Two folding blades are joined to a drone's motor by this hub, which must let each swing about 90 degrees either way and no further; at 6,500 rpm each blade pulls 2.4 kN, and together they lift 110 N. From its seat on the motor, which is 70 mm across, a 16 mm pilot with a shaft head rises 5 mm in the middle and four M3 threads lie on a 22 mm circle. The pivots stand 32 mm to each side, where M4 bolts with locknuts below, reaching 6.2 mm under the lower support, clamp bushes 10.8 mm long between the hub and a strap 16 mm wide; the blades' eyes are 30 mm across, and 1,200 hubs are needed a year.

Blade pull sets the form: each pivot is held from below by the hub and from above by the strap, so each takes about half, 1.2 kN. The hub's yoke is 16 mm wide and 5 mm thick, and beside the 4.1 mm hole that leaves 60 mm² and 20 MPa, low enough for a part that is loaded on every flight.

The yoke stands on an 11 mm high foot, because the locknuts hang over the motor's top and need 6.2 mm. Between the pivots a block 33.4 by 16 mm fills the height of the bushes, so the strap lies flat on it. The block's corners are also the stops: a blade's flank meets them after 92 degrees, and no extra pins are needed.

I mill it from 6061 bar, with seat and all holes in one set-up, since any offset between them becomes vibration. The recess is 8 mm deep, so the hub rests on its rim and never on the shaft head.

CAD program (OpenSCAD, mm):

```openscad
// Propeller hub. z = 0 is its seat on the bell.

$fn = 96;

SPRING_H = 0.8;
LEAD_IN = 0.5;
BELL_PILOT = 16;
HUB_D = 32;
HUB_H = 11;
HUB_RECESS = 8;
HUB_PCD = 22;
YOKE_W = 16;
YOKE_T = 5;
BLOCK_L = 33.4;
BLOCK_R = 0.5;
PIVOT_R = 32;
ROOT_T = 9;
BUSH_BORE = 4.1;
SHIM_T = 0.5;
BLADE_GAP = ROOT_T + 2 * SHIM_T + SPRING_H;
eps = 0.01;

module through_hole(d) {
    translate([0, 0, -eps])
        cylinder(d = d, h = HUB_H + YOKE_T + BLADE_GAP + 2 * eps);
}

module hub() {
    difference() {
        union() {
            cylinder(d = HUB_D, h = HUB_H);
            translate([0, 0, HUB_H])
                linear_extrude(YOKE_T)
                    hull()
                        for (x = [-PIVOT_R, PIVOT_R])
                            translate([x, 0]) circle(d = YOKE_W);
            translate([0, 0, HUB_H + YOKE_T])
                linear_extrude(BLADE_GAP)
                    offset(r = BLOCK_R)  // its corners stop the blades
                        square([BLOCK_L - 2 * BLOCK_R, YOKE_W - 2 * BLOCK_R], center = true);
        }
        rotate_extrude()
            polygon([
                [0, -eps],
                [BELL_PILOT / 2 + LEAD_IN + eps, -eps],
                [BELL_PILOT / 2, LEAD_IN],
                [BELL_PILOT / 2, HUB_RECESS],
                [0, HUB_RECESS]
            ]);
        for (k = [0:3])
            rotate([0, 0, 90 * k])
                translate([HUB_PCD / 2, 0, 0])
                    through_hole(3.2);
        for (x = [-PIVOT_R, PIVOT_R])
            translate([x, 0, 0])
                through_hole(BUSH_BORE);
    }
}

hub();
```
